A cranked aluminium arm in a drone's camera gimbal is an open trough, 16 mm wide and 30 mm deep with 2 mm walls, and twists too easily. Close it with a cover that makes it a stiff box. In the arm's plane, from the pan axis at the arm's top face, its centre line runs through (16, −8), (−40, −8), (−133, −103) and (−133, −159) mm. The arm is solid for 38 mm from each end, with an M3 thread 34 mm in. A 3 mm lead in a rubber sleeve for a 10 mm hole must enter and leave the trough near its ends. The roll motor twists the arm with up to 1.2 N m. Sixty are made yearly.

The cover works only if it carries shear along its whole length, so it is bonded to both walls rather than just screwed. It is the same 6061 as the arm, so heat does not strain the glue line. Sheet of 1.5 mm is enough: the closed section is about 75 times as stiff in twist as the open trough.

It is laser-cut to the arm's 16 mm width and follows its bends. It starts 29 mm from each end, so it overlaps the solid metal by 9 mm and the box does not end at an open edge. A 3.4 mm hole at each end takes the M3 screw, which holds the cover while the glue cures and guards against peeling. The 10 mm lead holes lie 46 mm in, just inside the trough, and leave 3 mm of sheet on each side.

CAD program (CadQuery, mm):

```python
"""Yaw lid. The pan axis meets the arm's top face at x = -35, y = 143; z = 0 is the face that is glued to the arm."""

import cadquery as cq

UP = (0, 0, 1)
SIDES = (1, -1)
CLEAR = {3: 3.4, 4: 4.5, 5: 5.5}
ARM_Z = 638
PLATE_T, PLATE_GAP = 3, 48
WAY_D = 10
CAMERA_Z = ARM_Z - 250
PAN_Y = -35  # the pan axis runs through the centre of mass of all that pans
ISOLATOR_H = 15
PAYLOAD_T = 4
RELEASE_H = 20
SPIGOT_T = 5
GIMBAL_L = 36
BAR_T = 16
BAR_END = 16
LID_T = 1.5
LID_SCREW = 34
LID_WAY = 46
ROLL_BACK = 124
YAW_KNEE, YAW_SHOULDER = 40, 75

BOTTOM_Z = ARM_Z - PLATE_GAP / 2 - PLATE_T
PAYLOAD_Z = BOTTOM_Z - ISOLATOR_H - PAYLOAD_T
SPIGOT_Z = PAYLOAD_Z - RELEASE_H - SPIGOT_T
YAW_TOP = SPIGOT_Z - GIMBAL_L - CAMERA_Z
YAW_BACK = ROLL_BACK + GIMBAL_L + BAR_T


def from_ends(line, distance):
    """The two points that lie so far in from a bent line's ends."""
    return [
        cq.Vector(line[end]) + (cq.Vector(line[near]) - cq.Vector(line[end])).normalized() * distance
        for end, near in ((0, 1), (-1, -2))
    ]


def band(line, width, trim):
    """A strip along a bent centre line."""
    first, last = from_ends(line, trim)
    points = [first, *map(cq.Vector, line[1:-1]), last]
    normals = [(b - a).normalized().cross(cq.Vector(UP)) for a, b in zip(points, points[1:])]
    mitres = [(a + b) * (1 / (1 + a.dot(b))) for a, b in zip(normals[:1] + normals, normals + normals[-1:])]
    edges = [[(p + m * (s * width / 2)).toTuple()[:2] for p, m in zip(points, mitres)] for s in SIDES]
    return edges[0] + edges[1][::-1]


YAW_LINE = [
    (PAN_Y + BAR_END, YAW_TOP - BAR_T / 2),
    (-YAW_SHOULDER, YAW_TOP - BAR_T / 2),
    (BAR_T / 2 - YAW_BACK, YAW_KNEE),
    (BAR_T / 2 - YAW_BACK, -BAR_END),
]

lid = (
    cq.Workplane("XY")
    .polyline(band(YAW_LINE, BAR_T, LID_SCREW - 5))
    .close()
    .extrude(LID_T)
    .edges("|Z and (not >X) and (not <Y)")
    .fillet(BAR_T)
    .edges("|Z and (>X or <Y)")
    .fillet(1)
)
for distance, d in ((LID_SCREW, CLEAR[3]), (LID_WAY, WAY_D)):
    points = [(p.x, p.y) for p in from_ends(YAW_LINE, distance)]
    lid = lid.cut(cq.Workplane("XY").pushPoints(points).circle(d / 2).extrude(LID_T))

result = lid
```
